Each rotor arm of a drone carries a motor controller that needs a housing and a heat path. The board is 54 × 30 mm with 3 mm corner radii, and 5.5 mm tall over its parts. It comes potted against water and is glued in, and its transistors must lie flat on metal. Allow 60 W of loss for 10 s at full throttle.

The housing stands on two flat pads, each 7 × 42 mm, on the arm. From the middle between them, their M3 threads are at x = ±33 along the arm and y = ±17 across it. Thick motor and battery leads and one signal lead leave at one end, spread over 23 mm of width, and two thin signal leads at the other. The board faces the arm, and the outside stands in the rotor's wash, in rain and grit. Keep it within 20 mm of the pads' faces. We make 240 a year.

Heat decides this part, so the case is also the heat sink. It is milled from 6061-T6 in two set-ups: fins, outline and holes from outside, pocket and lead notches from inside.

The 56 × 32 mm pocket is 9 mm deep and leaves 1 mm round the board. Its floor is 2 mm thick under four slots, 7 mm wide and 5 mm deep, with 2 mm fins between them. The finished case weighs about 48 g. 600 J in 10 s would warm it by 600 / (48 × 0.9) = 14 K even with no air moving.

A 24 mm notch through both ends lets the leads out. Bars 8 mm wide and 42 mm long cover the pads and take the four screws through the full 16 mm height, so they squeeze solid metal and not the board. The bars stand 2 mm proud of the case's sides. No end mill can cut the four inside corners there sharp, so they have a 3 mm radius, which a 6 mm cutter leaves; nothing fits against these corners.

The model, in build123d:

```python
"""Controller case."""

from collections import namedtuple
from build123d import *

SIDES = (-1, 1)
PITCH = {3: 0.5, 4: 0.7, 5: 0.8, 6: 1.0, 12: 1.5}
CLEAR = {3: 3.4, 4: 4.5, 6: 6.6}
SADDLE_W = 42
SADDLE_BOLT = 17
ESC_L = 74
ESC_W = 38
ESC_H = 16
ESC_BAR = 8
ESC_POCKET, ESC_NOTCH = (56, 32, 9), 24
ESC_SLOT, ESC_SLOT_PITCH, ESC_SLOT_DEPTH = 7, 9, 5
ESC_CLAMP = (ESC_L - ESC_BAR) / 2
Bore = namedtuple("Bore", "at along d depth thread blind", defaults=(False, False))
DOWN = (0, 0, -1)


def through(points, d, thick, thread=False):
    return [Bore((x, y, thick), DOWN, d, thick, thread) for x, y in points]


def drill(holes):
    for d, depth, blind in dict.fromkeys((hole.d, hole.depth, hole.blind) for hole in holes):
        with Locations(*[Plane(hole.at, z_dir=hole.along) for hole in holes if (hole.d, hole.depth, hole.blind) == (d, depth, blind)]):
            Cylinder(d / 2, depth, align=BASED, mode=Mode.SUBTRACT)
            if blind:
                Cylinder((d - PITCH[d]) / 2, depth + 3 * PITCH[d], align=BASED, mode=Mode.SUBTRACT)


BASED = (Align.CENTER, Align.CENTER, Align.MIN)
ESC_BOLTS = [(s * ESC_CLAMP, e * SADDLE_BOLT) for s in SIDES for e in SIDES]
ESC_HOLES = through(ESC_BOLTS, CLEAR[3], ESC_H)

inner = ESC_L / 2 - ESC_BAR
with BuildPart() as part:
    with BuildSketch():
        RectangleRounded(ESC_L, SADDLE_W, 0.5)
        with GridLocations(0, 2 * ESC_W, 1, 2):  # a 6 mm cutter takes the sides back between the bars
            RectangleRounded(2 * inner, ESC_W, 3, mode=Mode.SUBTRACT)
    extrude(amount=ESC_H)
    with BuildSketch():
        RectangleRounded(*ESC_POCKET[:2], 3.5)
        Rectangle(ESC_L, ESC_NOTCH)
    extrude(amount=ESC_POCKET[2], mode=Mode.SUBTRACT)
    with BuildSketch(Plane.XY.offset(ESC_H)), GridLocations(0, ESC_SLOT_PITCH, 1, 4):
        RectangleRounded(2 * inner, ESC_SLOT, 2.5)
    extrude(amount=-ESC_SLOT_DEPTH, mode=Mode.SUBTRACT)
    drill(ESC_HOLES)

result = part.part
```
